Please design the worm on the motor shaft of a blind drive. With the motor off, the blind's weight mustn't turn it back.

Positions are from the motor's face. The shaft is 2 mm in diameter and ends at 18, with a knurl 2.08 mm over its crests from 13.4 to 17.4. The motor's boss stands 1.6 mm proud. The mating wheel is acetal: 22 straight teeth, module 0.6, 20°, 4 mm wide, its axis at 13.5 and 10.1 mm to the side. The gear case leaves a radius of 4.5 mm round the shaft.

It runs at 8,900 rpm with 4.8 mN m, 7.9 at peak, and pushes the wheel with 7 N, 12 at peak. Greased, friction around 0.1. One per drive, 60,000 drives a year.

Centre distance and wheel fix the pitch diameter: 2 × 10.1 - 13.2 = 7 mm. A single start gives a lead of 1.885 mm and a lead angle of 4.9°. It locks from a friction of about 0.08 up, so with 0.1 it holds, though not by much. The same angle passes only 44% of the power on.

Free-cutting brass runs well against acetal, and thread and bore are turned in one chucking, so they stay concentric at 8,900 rpm.

The worm is 9 mm long. Bevels of 1.5 mm at both ends reach below the thread's root, so no thin thread end is left to cut the wheel. Some 6 mm of full thread remains, and the mesh uses about 3 mm. The flanks have 0.1 mm of lash, because straight wheel teeth take some of it up. A plain 2 mm bore presses onto the knurl.

The model, in build123d:

```python
"""Worm. Single start, right hand, pressed onto the motor's knurl.

The origin is the worm's middle, 13.5 from the motor's face, and +Z points away from the motor.
"""

import math
from build123d import *

def tan(degrees):
    return math.tan(math.radians(degrees))


CHAMFER = 0.3
PRESSURE_ANGLE = 20
WORM_M = 0.6
WORM_PD = 7
WORM_LASH = 0.1
WORM_L = 9
LEAD = math.pi * WORM_M  # a lead angle of 4.9 degrees
MOTOR_SHAFT_D = 2
WORM_TIP_R, WORM_ROOT_R = WORM_PD / 2 + WORM_M, WORM_PD / 2 - 1.25 * WORM_M
WORM_ROOT_W = round(LEAD / 2 + WORM_LASH - 2.5 * WORM_M * tan(PRESSURE_ANGLE), 2)
WORM_BEVEL = 1.5  # at both ends, to below the root

over = WORM_TIP_R + 0.1
mouth = WORM_ROOT_W / 2 + (over - WORM_ROOT_R) * tan(PRESSURE_ANGLE)
with BuildPart() as groove:
    with BuildLine() as turn:
        Helix(LEAD, LEAD, WORM_PD / 2)
    with BuildSketch(Plane.XZ):
        Polygon((WORM_ROOT_R, -WORM_ROOT_W / 2), (over, -mouth), (over, mouth), (WORM_ROOT_R, WORM_ROOT_W / 2), align=None)
    sweep(path=turn.line, is_frenet=True)
with BuildPart() as worm:
    Cylinder(WORM_TIP_R, WORM_L)
    chamfer(worm.edges().filter_by(GeomType.CIRCLE), WORM_BEVEL)
    Cylinder(MOTOR_SHAFT_D / 2, WORM_L, mode=Mode.SUBTRACT)
    chamfer(worm.faces().sort_by(Axis.Z)[0].inner_wires()[0].edges(), CHAMFER)
    for k in range(-3, 3):
        with Locations(Location((0, 0, k * LEAD + LEAD / 4), -90)):
            add(groove.part, mode=Mode.SUBTRACT)

result = worm.part
```
